- The part lines the hole where an insulated refrigerant hose leaves the front panel of a bench instrument. It keeps the soft sleeve off the cut sheet edge and covers the gap round it.
- Datum: outer face of the panel, on the hose axis.
- Panel: 4 mm thick, with a 50.4 mm round hole.
- Hose: silicone sleeve 44 mm across, square to the panel and straight for the first 6 mm outside it. The part is threaded on from the hose's end.
- Behind the panel: a bought lock nut, M50 × 1.5 and 8 mm thick.
- Load: sideways push from handling the hose. An anchor inside the cabinet takes any pull.
- Room: a hose clip begins 50 mm behind the datum.
- Visible, touched by hand, indoors. Quantity: 120 a year.

A 4 mm panel edge would chafe a silicone sleeve that is pushed about all day, so the hose gets a smooth bore 21 mm long instead. The collar is turned from 6061 aluminium and anodised, since it is seen and handled.

- **Bore:** 44.2 mm leaves 0.1 mm round the sleeve. The collar slides along the hose during assembly and then steadies it sideways. It needn't grip, because the pull is taken elsewhere. A sleeve pushed sideways would chafe on square corners at the ends of the bore as on the panel's edge, so the outer mouth is rounded to a 2 mm radius and the inner one to 1 mm. The inner end is only 1.9 mm thick, and keeps 0.9 mm of flat. Between the roundings, 18 mm of the bore is straight.
- **Flange:** 56 mm across, it overlaps the panel hole by 2.8 mm all round. It stands 5 mm proud, with a 1.5 mm chamfer on its outer edge.
- **Thread:** M50 × 1.5, reaching 16 mm behind the flange. The nut ends at 12 mm, so it is fully engaged.
- **Relief:** a 47.6 mm neck, 3.5 mm long, gives the threading tool its run-out. It ends inside the 4 mm panel, so the nut can clamp the sheet. The wall there is still 1.7 mm.

CAD program (build123d, mm):

```python
"""Collar."""

from build123d import *

COLLAR_D, COLLAR_H, EDGE = 56, 5, 1.5
COLLAR_M, COLLAR_L, COLLAR_NECK, COLLAR_RELIEF = 50, 16, 47.6, 3.5
HOSE_D = 44
HOSE_SEAT = HOSE_D + 0.2
MOUTH_OUTER, MOUTH_INNER = 2, 1  # radii at the bore's ends, against chafing of the sleeve


def turned(*profile, rounds=()):
    """rounds: (corner of the profile, radius) of each rounding."""
    with BuildPart() as part:
        with BuildSketch(Plane.XZ) as section:
            Polygon(*[(d / 2, z) for d, z in profile], align=None)
            for (d, z), radius in rounds:
                fillet(section.vertices().sort_by_distance((d / 2, z))[0], radius)
        revolve(axis=Axis.Z)
    return part.part


result = turned((HOSE_SEAT, -COLLAR_L), (COLLAR_M - 2, -COLLAR_L), (COLLAR_M, 1 - COLLAR_L), (COLLAR_M, -COLLAR_RELIEF), (COLLAR_NECK, -COLLAR_RELIEF), (COLLAR_NECK, 0), (COLLAR_D, 0), (COLLAR_D, COLLAR_H - EDGE), (COLLAR_D - 2 * EDGE, COLLAR_H), (HOSE_SEAT, COLLAR_H),
                rounds=[((HOSE_SEAT, COLLAR_H), MOUTH_OUTER), ((HOSE_SEAT, -COLLAR_L), MOUTH_INNER)])
```
